Datum: tube axis, top face; x across, y to the rear.

- Melts a block of adhesive from below at 190 °C, drains it into a reservoir and carries a press. 100 a year.
- Above: tube, bore 282; eight M6 on R158, first at 22.5°; 3 mm O-ring, mean diameter 298.
- Below: reservoir, opening 280 square, rim 350 wide; M10 clamp screws at (±110, ±162).
- Press: column, M16 at (0, -195), 6 mm pin at (16, -195); post, two M10 at (±11, 191). They pull up 3.0 kN.
- Hinge: M10 in both sides at y 213 and 147, 28 down.
- Heat: 4 kW from 500 W cartridges, 16 x 160, M20 x 1.5 necks. Bores stay true to ten diameters.
- Sides: M8 sensor in one; M4 for terminals and boxes at y ±58, ±122.
- M8 bleeds at (-128, -128), (128, 128); M6 earth at (120, 205).

Heat has to reach the whole face while melt drains through it, so heaters and drain holes share one thick plate. I mill it from 6061-T6, which conducts well, and coat it with PTFE so that cured adhesive comes off.

It is 350 mm wide, like the reservoir's rim, and 450 mm long to take column, post and hinge. One bore across would be 22 diameters deep, so eight cartridges go in from both sides, at y ±30 and ±88. In 40 mm of thickness each 16 mm bore lies 12 mm from both faces.

Eighty 10 mm holes lie in rows beside the heaters, with at least 6 mm of wall to their bores. Each opens in an 18 mm funnel, which leaves less flat face for adhesive to rest on. The O-ring groove is 2.3 mm deep, which squeezes the cord by 0.7 mm.

The part in CadQuery (millimetres):

```python
"""Melt plate."""

from math import cos, hypot, radians, sin
import cadquery as cq

PITCH = {3: 0.5, 4: 0.7, 5: 0.8, 6: 1, 8: 1.25, 10: 1.5, 16: 2, 24: 3}
FINE = 1.5  # pitch of fittings, glands and heaters
CLEAR = {3: 3.4, 4: 4.5, 5: 5.5, 6: 6.6, 8: 9, 10: 11, 16: 17.5}


def corners(a, b, x=0, y=0):
    return [(x + i * a, y + j * b) for j in (-1, 1) for i in (-1, 1)]


def circle_of(radius, number, start):
    return [(radius * cos(radians(start + k * 360 / number)), radius * sin(radians(start + k * 360 / number))) for k in range(number)]


REACH = 195
COLUMN_PIN_AT, COLUMN_PIN_D, COLUMN_PIN_L = (16, -REACH), 6, 30
POST_Y = 191
POST_BOLTS = [(-11, POST_Y), (11, POST_Y)]
FLANGE_SCREWS = circle_of(158, 8, 22.5)
MELT_T = 40
MELT = (350, 450)
MELT_HOLE, MELT_FUNNEL = 10, 18
MELT_HOLES = [(22 * i, s * y) for y in (11, 49, 69, 108) for s in (-1, 1) for i in range(-5, 6) if hypot(22 * i, y) < 130]
CLAMPS = corners(110, 162)
BLEEDS = [(-128, -128), (128, 128)]
MELT_EARTH = (120, 205)
TILT_Y = 213
TILT_Z = -28
STAY_R = 66
TILT_BOLTS = [(TILT_Y, TILT_Z), (TILT_Y - STAY_R, TILT_Z)]
GROOVE_W = 3.8
GROOVE_DEPTH = 2.3
GUIDE_SEAL_D = 298
HEATER_Y = (-88, -30, 30, 88)
HEATER_D = 16
CUT_OUT_Y = 58
BOX_SCREW = 122
PLATE_HEATER_L = 160
MELT_SIDES = [cq.Plane((s * MELT[0] / 2, 0, -MELT_T / 2), (0, s, 0), (s, 0, 0)) for s in (1, -1)]
TILT_SEATS = [cq.Plane((s * MELT[0] / 2, y, z), (0, 1, 0), (s, 0, 0)) for s in (1, -1) for y, z in TILT_BOLTS]


def turned(profile, points, on):
    """Bodies of revolution about the normal of a plane from (diameter, z) corners."""
    body = (
        cq.Workplane("XZ")
        .polyline([(d / 2, z) for d, z in profile])
        .close()
        .revolve(360, (0, 0, 0), (0, 1, 0))
        .val()
    )
    return cq.Workplane(on).pushPoints(points).eachpoint(lambda loc: body.moved(loc), True)


def drilled(d, points, depth, on):
    return turned([(0, 0), (d, 0), (d, -depth), (0, -depth - 0.3 * d)], points, on)


def tapped(d, points, depth, on, pitch=None):
    pitch = pitch or PITCH[d]
    core = round(d - pitch, 1)
    end = depth + 2 * pitch
    return turned(
        [(0, 0), (d, 0), (d, -depth), (core, -depth), (core, -end), (0, -end - 0.3 * core)],
        points,
        on,
    )


def heater_bores(body, sides, length):
    """Short cartridges go in from both sides, so that each bore is drilled and reamed in one pass."""
    heaters = [(y, 0) for y in HEATER_Y]
    screws = [(s * y, 0) for y in (CUT_OUT_Y, BOX_SCREW) for s in (-1, 1)]
    for side in sides:
        body = (
            body.cut(tapped(20, heaters, 14, side, FINE))
            .cut(drilled(HEATER_D, heaters, length + 2, side))
            .cut(tapped(4, screws, 10, side))
        )
    return body.cut(tapped(8, [(0, 0)], 12, sides[0])).cut(drilled(5, [(0, 0)], 42, sides[0]))


TOP = cq.Plane.XY()

plate = (
    cq.Workplane(TOP)
    .rect(*MELT)
    .extrude(-MELT_T)
    .edges("|Z")
    .fillet(5)
    .pushPoints(MELT_HOLES)
    .cskHole(MELT_HOLE, MELT_FUNNEL, 90)
    .pushPoints([(0, 0)])
    .circle((GUIDE_SEAL_D + GROOVE_W) / 2)
    .circle((GUIDE_SEAL_D - GROOVE_W) / 2)
    .cutBlind(-GROOVE_DEPTH)
    .pushPoints(BLEEDS)
    .cboreHole(6.8, 8, 19)
    .pushPoints(CLAMPS + POST_BOLTS)
    .hole(CLEAR[10])
    .pushPoints([(0, -REACH)])
    .hole(CLEAR[16])
    .pushPoints([COLUMN_PIN_AT])
    .hole(COLUMN_PIN_D, COLUMN_PIN_L / 2)
    .cut(tapped(6, FLANGE_SCREWS + [MELT_EARTH], 14, TOP))
)
plate = heater_bores(plate, MELT_SIDES, PLATE_HEATER_L)
for seat in TILT_SEATS:
    plate = plate.cut(tapped(10, [(0, 0)], 19, seat))

result = plate
```
